In a manual mask aligner the microscope swings in on a jointed arm and must return to the same marks each time. At both joints a dowel pin meets an adjustable stop, which the user also turns to find the marks. One design serves both.

Distances run along the stop's axis from its contact with the pin, at mid-setting.

- Arm joint: aluminium to be tapped M5 from 3 to 17.5 mm, then a 5.5 mm clearance hole to 31.5 mm.
- Elbow joint: aluminium to be tapped M5 from 17.5 to 31.5 mm. The microscope's back lies at 73.5 mm.
- The thread's pitch is open.
- A coil spring, 5.2 mm inside and 7 mm outside, stands on the metal at 31.5 mm and is 14 mm long when fitted.
- Adjustment: ±2.5 mm by fingertip, at most 5 mm at the objectives per turn. The arm's stop acts at 28 mm radius, the objectives at 234 mm.
- Load: 620 N on the tip.
- 60 a year.

The stop is a long fine screw with a knob, turned in one piece from stainless steel 303.

The pitch follows from the arm's leverage. With 0.5 mm, one turn moves the objectives 0.5 x 234/28 = 4.2 mm. The standard M5 pitch of 0.8 mm would give 6.7 mm, which is too coarse.

The two joints have their threads at different depths, so the M5 x 0.5 thread runs from near the tip to 40 mm. The elbow needs it to 31.5 + 2.5 = 34 mm, and the threading tool runs out before the shoulder at 45.5 mm. That shoulder is 31.5 + 14 mm from the contact, where the spring ends. The spring pushes on a 10 mm neck, takes up the thread's play and keeps the setting.

The tip is 4 mm in diameter, below the thread's root, so a burr raised by the pin can't jam in the tapped hole. Its section carries 620/12.6 = 49 MPa. How far the round pin dents it is to be tested.

The knob is 18 mm in diameter and fluted for the fingertips. The screw ends at 56.5 mm, or 59 mm when backed out, clear of the microscope at 73.5 mm.

The part in FreeCAD (millimetres):

```python
"""Stop screw. The origin lies in its tip. A spring under the knob takes up the thread's play, and keeps the setting."""

import math
import FreeCAD as App
import Part
from FreeCAD import Vector


def polar(r, angle, z=0):
    return Vector(r * math.cos(math.radians(angle)), r * math.sin(math.radians(angle)), z)


def circle_of(n, d, z=0):
    return [polar(d / 2, k * 360 / n, z) for k in range(n)]


STOP_D = 5
STOP_SEAT = 31.5
STOP_SPRING_L = 14
STOP_NECK = (10, 4)
STOP_KNOB = (18, 11)


def section(*points):
    """Half section of a turned piece, from diameters and heights."""
    corners = [Vector(d / 2, 0, z) for d, z in points]
    return Part.Face(Part.makePolygon(corners + corners[:1]))


def flutes(d, count, width, z):
    return [Part.makeCylinder(width / 2, z[1] - z[0], p) for p in circle_of(count, d + width / 2, z[0])]


(neck, rise), (knob, high), shoulder = STOP_NECK, STOP_KNOB, STOP_SEAT + STOP_SPRING_L
profile = section((0, 0), (STOP_D - 1.6, 0), (STOP_D - 1, 0.3), (STOP_D - 1, 4), (STOP_D, 4.5), (STOP_D, shoulder), (neck, shoulder), (neck, shoulder + rise), (knob, shoulder + rise),
                  (knob, shoulder + high - 1), (knob - 2, shoulder + high), (0, shoulder + high))
screw = profile.revolve(Vector(0, 0, 0), Vector(0, 0, 1), 360)
screw = screw.cut(flutes(knob, 16, 2, (shoulder + rise, shoulder + high)))

result = screw
Part.show(result)
```
